Each side rail of a tray robot hides one upright that carries two trays of 10 kg and the head. Steel tongues, 42 x 6 mm, enter it from both ends and are held by M6 screws 12, 84, 378 and 450 mm above its lower end; the upper joint ends at 462 mm. Tray arms bolt on at 59 and 310 mm, each with two M6 at ±6 mm and two 4 mm pins at ±17 mm from the middle. Their screws and pins reach 6 mm into the upright. A cover takes an M4 at 184 mm. The rail's covers leave a space of 21 x 88 mm, in which 4 mm cables must pass on both sides. The covers' screw bosses, up to 11 mm across, cross this space at 134 and 404 mm, ±36.5 mm from the middle. Sideways, 52 N acts at the top. The yearly need is 4,000.

The tongues ask for a hollow, and the tray arms for thick metal on one face only. An extrusion gives both in one section, and 4,000 lengths a year justify its die.

The section is 50 x 20 mm. Its back is 7 mm thick, so the arms' screws get 6 mm of thread and stop short of the tongue behind it. The other walls are 3.5 mm. That leaves a hollow of 43 x 9.5 mm, in which the tongue is drawn against the back by countersunk screws. At 50 mm wide, the beam leaves 19 mm on each side for the cables, but only 36.5 − 5.5 − 25 = 6 mm at the covers' screw bosses. A 4 mm cable passes there with 2 mm to spare, so the beam can't be much wider.

Taken as a plain cantilever, the side load makes 52 N × 462 mm = 24 N m. At a row of tray-arm holes about 2,150 mm³ of section remains, so the stress is 11 MPa, very little for 6063-T6. Each length is sawn to 462 mm, then drilled, countersunk and tapped.

CAD program (build123d, mm):

```python
"""Upright beam.

Its lower end lies at z = 426, its middle at y = 0, and the outside of its thick back at x = 211.
In places (v, u), v is y and u is z.
"""

from build123d import *

SIDES = (1, -1)  # to the rear and to the front of the middle
UP = (0, 0, 1)
FRONT = (0, -1, 0)
RIGHT = (-1, 0, 0)
WALL = 3
CLEAR = {3: 3.4, 4: 4.5, 5: 5.5, 6: 6.6}
SINK = 2.24  # a countersunk head, in diameters
RAIL_MID_X = 235
RAIL_T = 27
RAIL_SCREW_U = (345, 610, 975)
BEAM_W, BEAM_T, BEAM_BACK, BEAM_WALL = 50, 20, 7, 3.5
BEAM_X, BEAM_U0, BEAM_U1 = RAIL_MID_X - RAIL_T + WALL, 426, 888
TONGUE_LOW = (438, 510)
TONGUE_HIGH = (804, 876)
ARM_U = (273, 485, 736)
ARM_BOLT_V, ARM_PIN_V, ARM_PIN = 6, 17, (4, 12)  # two screws clamp each arm, and two spring pins take its moment


def both_sides(points):
    return [(s * x, y) for s in SIDES for x, y in points]


def facing(point, way):
    """A place whose z axis points that way."""
    return Location(Plane(point, z_dir=way))


def beam_section():
    """The section of the extrusion; its thick back, at the sketch's y = 0, takes the threads."""
    with BuildSketch() as section:
        with Locations((0, BEAM_T / 2)):
            RectangleRounded(BEAM_W, BEAM_T, 1)
        with Locations((0, (BEAM_BACK + BEAM_T - BEAM_WALL) / 2)):
            RectangleRounded(BEAM_W - 2 * BEAM_WALL, BEAM_T - BEAM_BACK - BEAM_WALL, 0.5, mode=Mode.SUBTRACT)
    return section.sketch


def arm_holes(levels):
    """Diameter and places (v, u) of the threads, then of the pin holes, for the tray arms at those heights."""
    return [(d, both_sides([(v, u) for u in levels])) for d, v in ((6, ARM_BOLT_V), (ARM_PIN[0], ARM_PIN_V))]


with BuildPart() as beam:
    extrude(Plane((BEAM_X, 0, BEAM_U0), x_dir=FRONT, z_dir=UP) * beam_section(), BEAM_U1 - BEAM_U0)
    for d, places in (*arm_holes(ARM_U[1:]), (4, [(0, RAIL_SCREW_U[1])])):
        with Locations(*[facing((BEAM_X, v, u), RIGHT) for v, u in places]):
            Hole(d / 2, BEAM_BACK)
    with Locations(*[facing((BEAM_X, 0, u), (-1, 0, 0)) for u in TONGUE_LOW + TONGUE_HIGH]):
        CounterSinkHole(CLEAR[6] / 2, 6 * SINK / 2, BEAM_BACK, 90)

result = beam.part
```
